Thrust bends a drone's rear arm and leans the motor's shaft toward the body. This piece steadies the top of the shaft while the rotor turns.

Datum: the shaft's axis, x toward the body.

- Shaft end: a ball bearing with an 11 mm outer ring, bonded in. The ring is 3 mm wide, including a flange at the bottom, 12.2 mm across and 0.6 mm thick, on which this piece rests.
- A nut with an 11.8 mm flange spins 0.3 mm above the bearing.
- Body end: an M3 screw into a post above, at (109, −6).
- Propeller blades pass about 5 mm below.
- Push along the piece: up to 33 N at peak thrust, while the shaft end rises 1.7 mm.
- The same shape serves left and right. Carbon fibre can't be cut.
- Make 4,000 a year.

The nut sets the thickness. Above its flange the bearing ring is 2.4 mm high, so a 2 mm strip stays 0.7 mm below the spinning nut. It is routed from phenolic laminate, and being flat it serves the other side turned over.

The eye is 17 mm across with an 11.04 mm hole. That leaves 3 mm of wall round the ring and a thin gap for the adhesive.

From there the strip runs 9 mm wide to the post's screw, parallel to x and 6 mm to the side, with a straight flank and a 3 mm radius leading into the eye.

Buckling is the limit. With both ends free to tilt, it would come at π² × 7,000 × 6 / 109² = 35 N, hardly above the 33 N push. The post holds one end flat, which about doubles that. The strip is thin enough to follow the 1.7 mm rise at a bending stress of about 6 MPa. The margin should be tested.

The part in CadQuery (millimetres):

```python
"""Cross strip. Its origin lies on the motor's axis, and x runs toward the body."""

import math
import cadquery as cq

M3_HOLE = 3.2
STRIP_W = 9
STRIP_T = 2
STRIP_L = 109
STRIP_OFFSET = 6
EYE_D = 17
EYE_NECK = 8
EYE_BEARING_D = 11
BOND_PLAY = 0.04


def polar(radius, angle, center=(0, 0)):
    return (
        center[0] + radius * math.cos(math.radians(angle)),
        center[1] + radius * math.sin(math.radians(angle)),
    )


neck = (EYE_NECK, -STRIP_OFFSET)
flank = math.degrees(
    math.atan2(neck[1], neck[0]) - math.acos((EYE_D - STRIP_W) / 2 / math.hypot(*neck))
)
top = STRIP_W / 2 - STRIP_OFFSET
bottom = -STRIP_W / 2 - STRIP_OFFSET
corner = (math.sqrt((EYE_D / 2) ** 2 - top**2), top)

result = (
    cq.Workplane("XY")
    .moveTo(*polar(EYE_D / 2, flank))
    .lineTo(*polar(STRIP_W / 2, flank, neck))
    .threePointArc(polar(STRIP_W / 2, (flank - 90) / 2, neck), (EYE_NECK, bottom))
    .lineTo(STRIP_L, bottom)
    .threePointArc((STRIP_L + STRIP_W / 2, -STRIP_OFFSET), (STRIP_L, top))
    .lineTo(*corner)
    .threePointArc((-EYE_D / 2, 0), polar(EYE_D / 2, flank))
    .close()
    .extrude(STRIP_T)
    .edges("|Z")
    .edges(cq.selectors.NearestToPointSelector((*corner, STRIP_T / 2)))
    .fillet(3)
    .faces(">Z")
    .workplane(origin=(0, 0, 0))
    .hole(EYE_BEARING_D + BOND_PLAY)
    .faces(">Z")
    .workplane(origin=(STRIP_L, -STRIP_OFFSET, 0))
    .hole(M3_HOLE)
)
```
